A laser scanner hangs head down inside the open tip of an AGV's sliding arm. Between its underside and the arm's steel bottom flange is a 14 mm gap, where the edge of an obstacle could get in and lift or break the scanner. Please close it.

Measure from the flange's front edge. That edge is 48 mm wide. The flange slants out to 99 mm wide at 31 mm back, and further back it is 108 mm. The scanner is 72 mm across, with its axis 45.5 mm back, and must not be touched. The arm's end plate stands on the flange 100.5 mm back and is welded to it.

The arm may run against a stand with 2.5 kN. Make 20 a year.

The simplest way to close the gap is to make the flange thicker under the scanner. I weld a flat piece of 12 mm S355 on top of it, cut by laser. The remaining 2 mm keep it off the scanner, yet are too little for the edge of a stand.

In front it follows the flange's own outline, so a knock meets both plates together. Even alone, its front edge would take the arm's 2.5 kN at 2,500/(48 × 12) = 4 MPa. The edge lies 9.5 mm ahead of the scanner.

The piece stays 99 mm wide all the way back. Where the flange is 108 mm wide, that leaves 4.5 mm on each side for the weld. It is 90.5 mm long and so ends 9 mm behind the scanner. The 10 mm that remain to the end plate are room for that plate's weld.

It needs no holes.

The part in build123d (millimetres):

```python
"""Tip guard. The flange's front edge is at x = -4.5 and its top at z = 0; +x points forward, out of the arm."""

from build123d import *

PLATE = 12
ARM_W = 108
TIP_X, TIP_Y, CAP_T = -34, 26, 4


def outline(*corners, mode=Mode.ADD):
    Polygon(*corners, align=None, mode=mode)


def inset(line, depth):
    """The open outline, moved to its left."""
    ways = [(Vector(b) - Vector(a)).normalized() for a, b in zip(line, line[1:])]
    lefts = [Vector(-w.Y, w.X) for w in ways]
    return [Vector(q) + (a + b) * (depth / (1 + a.dot(b))) for q, a, b in zip(line, [lefts[0], *lefts], [*lefts, lefts[-1]])]


TIP = [(TIP_X, -ARM_W / 2), (0, -TIP_Y), (0, TIP_Y), (TIP_X, ARM_W / 2)]

with BuildPart() as p:
    with BuildSketch():
        outline(*inset([(-95, -ARM_W / 2), *TIP, (-95, ARM_W / 2)], CAP_T + 0.5))
    extrude(amount=PLATE)

result = p.part
```
